Design the cover that blends one arm into the aircraft's hull and keeps rain out of the joint. We need 100 a year.

Datum: the aircraft's centre, at the height of the arm's axis. The arm is a level tube, 38.1 mm in diameter, running outward at 30° to the left of the nose direction. A clamp collar starts 500.5 mm out.

In plan the hull is a superellipse of exponent 2.6. Its half-length toward the nose and its half-width are:
- at −60 mm: 369 and 163
- at −30: 389 and 172
- at 0: 406 and 177
- at +40: 428 and 182
- at +80: 450 and 187

The belly lies at −68 mm; stay above it. The hull is a vacuum-formed shell, already made, and painted white. The tube carries all flight loads, so you have only airflow, vibration and handling, from −20 to 50 °C.

With no flight load to carry, this is a skin, and its shape is free-form with a hollow inside. At 100 a year a mould isn't worth buying, so it is powder-printed in PA12 and painted.

The wall is 1.2 mm at the collar. Its flanks thicken toward the hull, to just over 2 mm at the forward edge of the foot. At the collar the section is 44 mm across, just over the tube. Toward the hull it widens, and its sections turn by nearly 40°, because the arm meets the hull's flank at a slant.

The outer end is closed by 4.8 mm of material bored to 38.4 mm. That gives glue a land on the 38.1 mm tube.

The foot is cut to the hull's own surface with a 0.2 mm glue gap. Its last 0.8 mm runs straight in instead of flaring on, so the rim has no feather edge to chip or to print badly.

The part in CadQuery (millimetres):

```python
"""Front left fairing. The root fairing of arm k, along x. Separate from the hull, since a formed shell has no undercuts"""

import math
import cadquery as cq

LEVELS = {"front": (520, 500, 198), "side": (650, 370, 118), "rear": (585, 550, 198)}  # height of the arm, radius of its coupling, radius of its root
ARMS = [("front left", "front", 30), ("left", "side", 90), ("rear left", "rear", 150), ("rear right", "rear", 210), ("right", "side", 270), ("front right", "front", 330)]
GLUE = 0.1
BELLY = 452
PLAN_POWER = 2.6
HULL_ROWS = [  # height, tail, nose, half width
    (BELLY, -400, 348, 146), (454, -411, 359, 155), (460, -421, 369, 163), (470, -429, 377, 168), (490, -439, 389, 172), (520, -453, 406, 177),
    (560, -470, 428, 182), (600, -488, 450, 187), (650, -510, 477, 192), (700, -532, 504, 197), (740, -550, 526, 201)]
FAIRING_WALL, FAIRING_LAND = 1.2, 0.8  # its foot ends in a land, which the glue's fillet fills out to the hull
FAIRING_ROWS = {  # from the coupling inward: radius, slew of the section, half width, height above and below the tube's axis
    "front": [(500, 0, 22, 22, 22), (455, 2, 24, 24, 23), (410, 7, 27, 27, 26), (372, 15, 33, 30, 29), (340, 24, 42, 34, 33), (312, 32, 57, 38, 38), (288, 37, 78, 44, 44), (262, 40, 106, 52, 52)],
    "rear": [(550, 0, 22, 22, 22), (500, 2, 23, 23, 23), (450, 7, 26, 25, 25), (408, 16, 32, 27, 28), (372, 27, 43, 30, 32), (342, 36, 59, 33, 37), (316, 42, 81, 36, 43), (288, 45, 110, 39, 52)],
    "side": [(370, 0, 22, 22, 22), (330, 0, 25, 22, 23), (292, 0, 31, 22, 25), (258, 0, 40, 22, 28), (230, 0, 53, 23, 33), (208, 0, 69, 22.5, 39), (190, 0, 88, 22, 48), (170, 0, 115, 21.5, 60)]}
TUBE_D = 38.1


def circle_of(d, count=4, start=45):
    return [(d / 2 * math.cos(math.radians(start + 360 * k / count)), d / 2 * math.sin(math.radians(start + 360 * k / count))) for k in range(count)]


def closed_spline(points):
    edge = cq.Edge.makeSpline(points, periodic=True, parameters=list(range(len(points) + 1)))
    return cq.Wire.assembleEdges([edge])


def plan_outline(z, tail, nose, half):
    points = []
    for c, s in circle_of(2, 32, 0):
        swell = (abs(c) ** PLAN_POWER + abs(s) ** PLAN_POWER) ** (-1 / PLAN_POWER)
        points.append(cq.Vector((nose if c > 0 else -tail) * c * swell, half * s * swell, z))
    return closed_spline(points)


def tub(inset=0.0):
    """The hull's body from the belly up past the roof, or what lies so far inside its skin."""
    rings = []
    for k, row in enumerate(HULL_ROWS):
        a, b = HULL_ROWS[max(k - 1, 0)], HULL_ROWS[min(k + 1, len(HULL_ROWS) - 1)]
        slopes = [abs(b[i] - a[i]) / (b[0] - a[0]) for i in (1, 2, 3)]
        lift = inset * (math.sin(math.atan(slopes[2])) if k else 1)
        sizes = [size - math.copysign(1, size) * (inset * math.hypot(1, slope) - lift * slope) * bool(k) for size, slope in zip(row[1:], slopes)]
        rings.append(plan_outline(row[0] + lift, *sizes))
    return cq.Solid.makeLoft(rings)


def arm_place(k):
    """x outward along arm k, z up."""
    return cq.Location((0, 0, LEVELS[ARMS[k][1]][0]), (0, 0, 1), ARMS[k][2])


def halved(rows):
    """The rows, with one more between each two on the smooth curve through them."""
    padded = [[2 * a - b for a, b in zip(*rows[:2])], *rows, [2 * b - a for a, b in zip(*rows[-2:])]]
    middles = [[(9 * (b + c) - a - d) / 16 for a, b, c, d in zip(*padded[n:n + 4])] for n in range(len(rows) - 1)]
    return [row for pair in zip(rows, middles) for row in pair] + rows[-1:]


def fairing_body(k, wall=0.0):
    rings, slew_way, rows = [], math.copysign(1, math.sin(math.radians(2 * ARMS[k][2]))), halved(halved(FAIRING_ROWS[ARMS[k][1]]))
    for n, (radius, slew, half, above, below) in enumerate(rows):
        inward = n / (len(rows) - 1)
        half, above, below = half - wall * (1 + 1.75 * inward ** 2), above - wall * (1 + 0.12 * inward), below - wall * (1 + 0.24 * inward)
        points = [cq.Vector(0, half * c, (above - below) / 2 * s * s + (above + below) / 2 * s) for c, s in circle_of(2, 16, -90)]
        place = cq.Location((radius - wall * (4 if n == 0 else inward == 1), 0, 0), (0, 0, 1), slew_way * slew)
        rings.append(closed_spline(points).moved(place))
    return cq.Solid.makeLoft(rings)


k = 0

coupling, to_arm = LEVELS[ARMS[k][1]][1], arm_place(k).inverse
fairing = cq.Workplane(obj=fairing_body(k)).cut(
    cq.Workplane(obj=tub(-2 * GLUE - FAIRING_LAND).moved(to_arm)), clean=False)
foot = fairing.faces("<X").val()
land = cq.Solid.extrudeLinear(foot, foot.normalAt().normalized() * (4 * FAIRING_LAND))
bore = cq.Workplane("YZ", origin=(coupling + 1, 0, 0)).circle(TUBE_D / 2 + 1.5 * GLUE).extrude(-coupling)
fairing = (
    fairing.union(cq.Workplane(obj=land), clean=False)
    .cut(cq.Workplane(obj=fairing_body(k, FAIRING_WALL)), clean=False)
    .cut(bore, clean=False)
    .cut(cq.Workplane(obj=tub(-2 * GLUE).moved(to_arm)), clean=False)
)

result = fairing
```
